Before a 30 kg switch box is clamped to its busway, something must locate it sideways and bear its weight. This bracket does so from the box's back. Distances count from the back, from the box's handle end and from its centre line.

- The busway's housing is 127 mm wide. Its face stands 6 mm off the back and its sides run on to 50 mm. Side play must stay under 2 mm.
- Worst load: the whole box, 294 N, rests on one side of the housing, as far as 50 mm off the back.
- Two M6 bolts through the back, 35 mm either side, 66 mm from the handle end, also hold an earth contact on the bracket's outer face.
- An interlock tail comes through a slot in the back, 92 to 97 mm from the handle end and 9 to 52 mm below the centre line. Keep it open.
- An insulator stands out of the back from 107 mm onward.
- 2,000 a year, plugged in and moved often.

Two legs astride the housing give location in both directions, so this is a U with inner faces 128 mm apart. On a 127 mm housing the play is 1 mm.

The plate is 3 mm S355MC, a cold-forming grade that bears a bend radius of one thickness. If the box rests on one leg, 294 N x 48.5 mm over a 50 x 3 mm section gives about 190 MPa, well below the steel's 355 MPa. The inside bend radius is also 3 mm, so the bends end 6 mm off the back, just where the busway's face stands.

The legs reach 60 mm on the upper side and 54 mm on the lower, past the whole depth of the housing. They narrow toward rounded tips, which helps in finding the busway overhead.

The base has two 6.6 mm holes for the shared bolts and a 43 x 6 mm slot for the interlock tail. It ends 1 mm before the insulator. Laser cutting and two bends make it; tumbling takes off the burrs and zinc protects it.

The model, in CadQuery:

```python
"""Tab bracket.

The origin lies on the back's outer face, on the box's centre line, 81 mm from its handle end.
x points down, y away from the handle end and z out toward the busway.
"""

import cadquery as cq

PLATE = 3
CLEAR6 = 6.6
BUS_HALF = 64
TAB_Y = 81
TAB_W = 50
EARTH_Y = 66
EARTH_BOLTS = (35, -35)
TAIL_Y = 93
TAIL_SLOT = (-52, -9)

l = TAB_W / 2
shoulder = 25 + 2 * PLATE

# Bent sheet, up to the shoulders of the flanges
outside = (
    cq.Workplane("XY")
    .rect(2 * (BUS_HALF + PLATE), TAB_W)
    .extrude(shoulder)
    .edges("|Y and <Z")
    .fillet(2 * PLATE)
)
inside = (
    cq.Workplane("XY", origin=(0, 0, PLATE))
    .rect(2 * BUS_HALF, TAB_W + 2)
    .extrude(shoulder)
    .edges("|Y and <Z")
    .fillet(PLATE)
)
p = outside.cut(inside)

# Tapered flange tips
for x, reach in ((-BUS_HALF - PLATE, 60), (BUS_HALF, 54)):
    tip = (
        cq.Workplane("YZ", origin=(x, 0, 0))
        .polyline([(-l, shoulder), (l, shoulder), (l - 2, reach), (2 - l, reach)])
        .close()
        .extrude(PLATE)
        .edges("|X")
        .edges(">Z")
        .fillet(5)
    )
    p = p.union(tip)

# Earth bolt holes
bolts = (
    cq.Workplane("XY")
    .pushPoints([(a, EARTH_Y - TAB_Y) for a in EARTH_BOLTS])
    .circle(CLEAR6 / 2)
    .extrude(PLATE)
)

# Tail slot
slot = (
    cq.Workplane("XY")
    .center(-sum(TAIL_SLOT) / 2, TAIL_Y - TAB_Y + PLATE / 2)
    .rect(TAIL_SLOT[1] - TAIL_SLOT[0], PLATE + 2 * 1.5)
    .extrude(PLATE)
    .edges("|Z")
    .fillet(1.5)
)

result = p.cut(bolts).cut(slot)
```
